- Job: gives a plastic front cover a fixing point beside the truck's steel side plate.
- Datum: the screw's axis where it leaves the cover's inner face.
- The side plate's straight front edge, 10 mm thick and flush with the cover's outer face, lies 21 mm behind the axis. The tab is carried by that edge alone.
- The cover is 4 mm thick and ends 1 mm ahead of the side plate's edge. A steel sleeve, 8 mm outside, passes through it and bears on the tab.
- The screw is M6 and reaches 6.4 mm past the cover's inner face. Nobody can hold a nut behind it.
- Load: a 200 N pull on the cover, square to its face.
- Indoors, dry.
- 300 a year.

With no access for a nut, the thread has to be in the tab. A 6 mm plate gives the M6 screw a full diameter of thread, and nearly all of its 6.4 mm reach is used.

The tab is laser-cut from S235, so it can be welded to the side plate. It runs 20.8 mm back from the screw, which leaves 0.2 mm at the plate's edge for fit-up. Its 6 mm thickness stands within the 10 mm edge, flush with the plate's inner face. The 4 mm left outside is taken by the cover, and a bead there would hold the cover off. So the tab is welded along its inner face, 3 mm deep, and down the two 6 mm sides of the joint; its outer face stays free of weld.

At 24 mm wide, a 200 N pull gives 200 x 21 / 144 mm³ = 29 MPa at the root. The inner weld alone has 24 x 3² / 6 = 36 mm³ and takes 200 x 21 / 36 mm³ = 117 MPa, half of S235's yield strength of 235 MPa. The front end reaches 12 mm past the screw and has 5 mm corner radii. The welded end stays square.

The model, in build123d:

```python
"""Side tab."""

import math
from build123d import *

COVER_SIDE_SCREW = (21, -283)
TAB_T = 6


def rounded_edges(points, radii, closed):
    """Lines through the points, with an arc of the given radius at each corner."""
    stops = []
    for k, (p, r) in enumerate(zip(points, radii)):
        if not r:
            stops.append((p, None, p))
            continue
        a, b = (points[k - 1] - p).normalized(), (points[(k + 1) % len(points)] - p).normalized()
        half = math.acos(a.dot(b)) / 2
        stops.append((p + a * (r / math.tan(half)), p + (a + b).normalized() * (r / math.sin(half) - r), p + b * (r / math.tan(half))))
    edges = []
    for k, (start, middle, end) in enumerate(stops):
        if middle is not None:
            edges.append(Edge.make_three_point_arc(start, middle, end))
        onward = stops[(k + 1) % len(stops)][0]
        if (closed or k + 1 < len(stops)) and (onward - end).length > 1e-6:
            edges.append(Edge.make_line(end, onward))
    return edges


def shape(corners):
    """A face from corners (u, v) or (u, v, radius)."""
    if sum(a[0] * b[1] - b[0] * a[1] for a, b in zip(corners, [*corners[1:], corners[0]])) < 0:
        corners = corners[::-1]
    return Face(Wire(rounded_edges([Vector(*p[:2]) for p in corners], [p[2] if len(p) > 2 else 0 for p in corners], True)))


def holes(diameter, places):
    with Locations(*places):
        Circle(diameter / 2, mode=Mode.SUBTRACT)


length = COVER_SIDE_SCREW[0] - 0.2
size = 6

with BuildPart() as tab:
    with BuildSketch():
        add(shape([(-12, -12, 5), (-12, 12, 5), (length, 12), (length, -12)]))
        holes(size, [(0, 0)])
    extrude(amount=-TAB_T)

result = tab.part
```
